The load bed of a 1:8 pickup covers the rear of the chassis, in the cab's colour. Origin on the floor at mid-wheelbase, x rearward:

- Body lines: x = 56 to 328, 233 mm wide at the lower edge, z = 123; walls lean in 2°; rim at z = 190.
- Cab joint: four M3 bolts through the front wall at y = ±91.5, z = 132.5 and 174.5.
- Battery and straps pass through the front wall, up to z = 164 and y = ±35, with leads beside them.
- Rear shock towers reach z = 182.5 at x = 168, y = ±38 to ±48.
- Track tops: 66 mm rounds about x = 187.5, z = 72, outside y = ±107; they rise 30 mm.
- A rail cap, 227.5 x 266.8 mm inside, drops 7 mm over the rim.
- A tray is bonded inside the tail's lower edge.
- Load 0.5 kg; 2,000 a year.

For 2,000 large, thin shells a year, forming sheet over one tool costs far less than an injection mould of this size. PVC forms crisply and takes paint. A 2 mm sheet, drawn to 2.1 times its area, leaves about 0.95 mm of wall. The 2° lean lets the shell off the tool.

The load floor lies at z = 185, only 5 mm below the rim. Less the wall, that leaves 1.5 mm above the shock towers; a deeper bed would strike them. Seven lengthwise ribs stiffen the floor under half a kilogram, which is still to be tested. The sloping sides of the recess avoid a sharp, thinned corner.

Trimming opens the underside and the wheel arches up to z = 155, where a fully raised track reaches 135. It also cuts the four bolt holes and a window in the front wall, 148 mm wide and up to z = 168, for pack and leads. Panel lines are 0.25 mm grooves, formed with the sheet.

The model, in CadQuery:

```python
"""Bed."""

import math
import cadquery as cq

CLEAR_3 = 3.2
SIDES = (-1, 1)
SKIN = 0.95
SILL_Z = 110
BED_EDGE_Z = 123
CREASE_Z = 165
BODY_HALF, BODY_LEAN = 117, 2
SEAM_WIDE = 1.2
SEAM_DEEP = 0.25
REAR_ARCH = [(133, BED_EDGE_Z), (152, 155, 10), (232, 155, 14), (264, BED_EDGE_Z)]
CHASSIS_ROOM = [(-74, 104), (74, 104), (74, 168, 6), (-74, 168, 6)]  # cut from the bed's front wall
TIE_AT = (91.5, 153.5)
TIE_HOLES = 42
BED_X, BED_TOP_Z, BED_FLOOR_Z, BED_RIM = (57, 328), 190, 185, 9  # the shallow load floor


def tan(degrees):
    return math.tan(math.radians(degrees))


def level(z):
    """The plane of (x, y) at z."""
    return cq.Workplane("XY", origin=(0, 0, z))


def across(x):
    """The plane of (y, z) at x; it faces +x."""
    return cq.Workplane("YZ", origin=(x, 0, 0))


def along(y):
    """The plane of (x, z) at y; it faces -y."""
    return cq.Workplane("XZ", origin=(0, y, 0))


def outline(plane, *corners):
    """A closed line on plane through corners (u, v) or (u, v, radius)."""
    points = [cq.Vector(c[0], c[1]) for c in corners]
    bends = []
    for k, (p, c) in enumerate(zip(points, corners)):
        r = c[2] if len(c) > 2 else 0
        if not r:
            bends.append((p, None, p))
            continue
        a = (points[k - 1] - p).normalized()
        b = (points[(k + 1) % len(points)] - p).normalized()
        half = a.getAngle(b) / 2
        reach = r / math.tan(half)
        middle = p + (a + b).normalized() * (r / math.sin(half) - r)
        bends.append((p + a * reach, middle, p + b * reach))
    line = plane.moveTo(bends[-1][2].x, bends[-1][2].y)
    for start, middle, end in bends:
        line = line.lineTo(start.x, start.y)
        if middle is not None:
            line = line.threePointArc(middle, end)
    return line.close()


def side_y(z):
    """Half the width of the body's lower panels at height z."""
    return BODY_HALF - (z - SILL_Z) * tan(BODY_LEAN)


def lean(z):
    return (z - SILL_Z) * tan(BODY_LEAN)


def plan(z, x0, x1, half, front_r, back_r):
    return outline(level(z), (x0, -half, front_r), (x1, -half, back_r), (x1, half, back_r), (x0, half, front_r))


def bed_form(w):
    def section(z, inset, front=0):
        return plan(z, BED_X[0] - 1 + lean(z) + front + w, BED_X[1] - lean(z) - inset - w, side_y(z) - inset - w, 4 - w, 6 - w)

    sections = [
        section(BED_EDGE_Z - 4, 0),
        section(CREASE_Z + 1 - w / 2, 0),
        section(CREASE_Z + 2.5 - w / 2, 1.5),
        section(BED_TOP_Z - 1.2 - w / 2, 1.5),
        section(BED_TOP_Z - w, 2.7 - w / 2, 1.2 - w / 2),
    ]
    solid = cq.Workplane(obj=cq.Solid.makeLoft([s.val() for s in sections], True))

    rim = BED_RIM - 0.4 * w
    half, x0, x1 = side_y(BED_TOP_Z) - rim, BED_X[0] + rim + 1, BED_X[1] - rim - 3
    solid = solid.cut(plan(BED_TOP_Z + 1 - w, x0, x1, half, 10, 10).extrude(BED_FLOOR_Z - BED_TOP_Z - 1, taper=45))

    middle, length = sum(BED_X) / 2, BED_X[1] - BED_X[0] - 52 - w
    rib = plan(BED_FLOOR_Z - 0.5 - w, middle - length / 2, middle + length / 2, (12 - w) / 2, 4, 4).extrude(1.7, taper=55)
    for k in range(-3, 4):
        solid = solid.union(rib.translate((0, 26 * k, 0)))
    return solid


def bed_seamed(w):
    """The form w inside the paint, with panel seams sunk where the cutters cross it."""
    wide = SEAM_WIDE + w
    y, z0, z1 = 107 + w / 2, 134 - w / 2, BED_TOP_Z - 4
    panel = outline(across(BED_X[1] - 8), (-y, z0), (y, z0), (y, z1), (-y, z1)).extrude(12)
    posts = (
        level(SILL_Z)
        .pushPoints([(x, s * 102.5) for x in (BED_X[0] + 9, BED_X[1] - 12) for s in SIDES])
        .rect(wide, 45)
        .extrude(BED_TOP_Z - 4 - SILL_Z)
    )
    core = bed_form(w + SEAM_DEEP)
    return bed_form(w).cut(panel.cut(core)).cut(posts.cut(core))


def arch_opening(arch):
    """The corners of a wheel arch's cut-out, which runs out below the body's edge."""
    (x0, z0, _), (x1, z1) = arch[-2:]
    return [(arch[0][0] - 3, arch[0][1] - 5), *arch[1:-1], (x1 + (x1 - x0) * 10 / (z0 - z1), z1 - 10)]


TIE_BOLTS = [(s * TIE_AT[0], TIE_AT[1] + t * TIE_HOLES / 2) for s in SIDES for t in SIDES]

bed = (
    bed_seamed(0)
    .cut(level(BED_EDGE_Z).rect(900, 400).extrude(-10))
    .cut(bed_seamed(SKIN))
    .cut(outline(along(130), *arch_opening(REAR_ARCH)).extrude(260))
    .cut(outline(across(50), *CHASSIS_ROOM).extrude(15))
    .cut(across(50).pushPoints(TIE_BOLTS).circle(CLEAR_3 / 2).extrude(15))
)

result = bed
```
